- The inner length of a drone's arm, from the body to a folding joint. Power leads run inside it.
- Datum: the aircraft's centre, measured along the arm.
- Body: two split clamps, 40 mm bore and 8 mm wide, at 82 mm and at 122 or 140 mm. An M4 screw comes up through the inner clamp to stop the arm turning.
- Joint: a socket of 40.2 mm bore whose floor is at 345 mm, with a level M4 cross bolt at 316 mm. The tube is glued into it, and the glue fills the 0.2 mm.
- A round circuit board of 54 mm radius fills the centre.
- Load: 150 N upward at 815 mm.
- The rotor must stand upright without adjustment.
- Wet, with crop chemicals.
- 1,200 a year.

The clamps fix 40 mm outside, which leaves wall, material and length. I choose 6061-T6 with a 1.5 mm wall: a stock tube that takes clamping and cross bolts, and needs only a saw, a drilling jig, deburring and anodising. Burrs at the ends and holes would chafe the power leads, and bare aluminium would pit in wet crop chemicals, so it is anodised after drilling.

The worst section is at the outer face of the nearer outer clamp, 126 mm out. There 150 N x 689 mm = 103 N m, and a section modulus of 1,683 mm³ gives 61 MPa, far below yield.

The tube is 276 mm long. It starts at 68 mm, 14 mm clear of the board, and ends 1 mm short of the socket's floor, so the cross bolt sets its position and not the saw cut.

Three 4.1 mm holes set the angle: one underneath at 82 mm, and a level pair at 316 mm. The pair lies on the neutral axis of the lift, where it costs little strength.

CAD program (build123d, mm):

```python
"""Inner tube. z = 0 is its inner end, 68 mm from the aircraft's centre, and z runs outward along the arm. Its underside lies toward +x."""

from build123d import *

FOLD_R = 355
TUBE_D, TUBE_WALL = 40, 1.5
CLEAR = {3: 3.4, 4: 4.5, 5: 5.5, 6: 6.4}
CLAMP_INNER_R = 82
KEY_HOLE = 4.1  # for the screw and the cross bolt that set the rotor's axis upright
TUBE_START = 68  # the inner tubes' ends, from the centre
FOLD_WALL = 10
ROOT_BOLT = 39
TUBE_SETBACK = FOLD_WALL + 1  # from the folding joint's parting face, at FOLD_R: the tube ends short of its socket's floor, and the cross bolt places it
INNER_L = FOLD_R - TUBE_SETBACK - TUBE_START
UP = (Align.CENTER, Align.CENTER, Align.MIN)
CUT = Mode.SUBTRACT


def rod(d, z0, z1, mode=Mode.ADD):
    """A cylinder along z, from z0 to z1, at the present locations."""
    with Locations((0, 0, min(z0, z1))):
        Cylinder(d / 2, abs(z1 - z0), align=UP, mode=mode)


def tube(d, wall, length, holes):
    """A tube along z, with cross holes (z, screw size, axis)."""
    with BuildPart() as piece:
        rod(d, 0, length)
        rod(d - 2 * wall, 0, length, CUT)
        for z, screw, axis in holes:
            with Locations(Plane((0, 0, z), z_dir=axis)):
                rod(CLEAR[screw], -d, d, CUT)
    return piece.part


def cross_bolt_holes(z):
    return [Plane((0, 0, z), z_dir=(0, side, 0)) for side in (1, -1)]


INNER_HOLES = [*cross_bolt_holes(FOLD_R - ROOT_BOLT - TUBE_START), Plane((0, 0, CLAMP_INNER_R - TUBE_START), z_dir=(1, 0, 0))]

with BuildPart() as inner:
    add(tube(TUBE_D, TUBE_WALL, INNER_L, []))
    with Locations(*INNER_HOLES):
        rod(KEY_HOLE, 0, TUBE_D, CUT)

result = inner.part
```
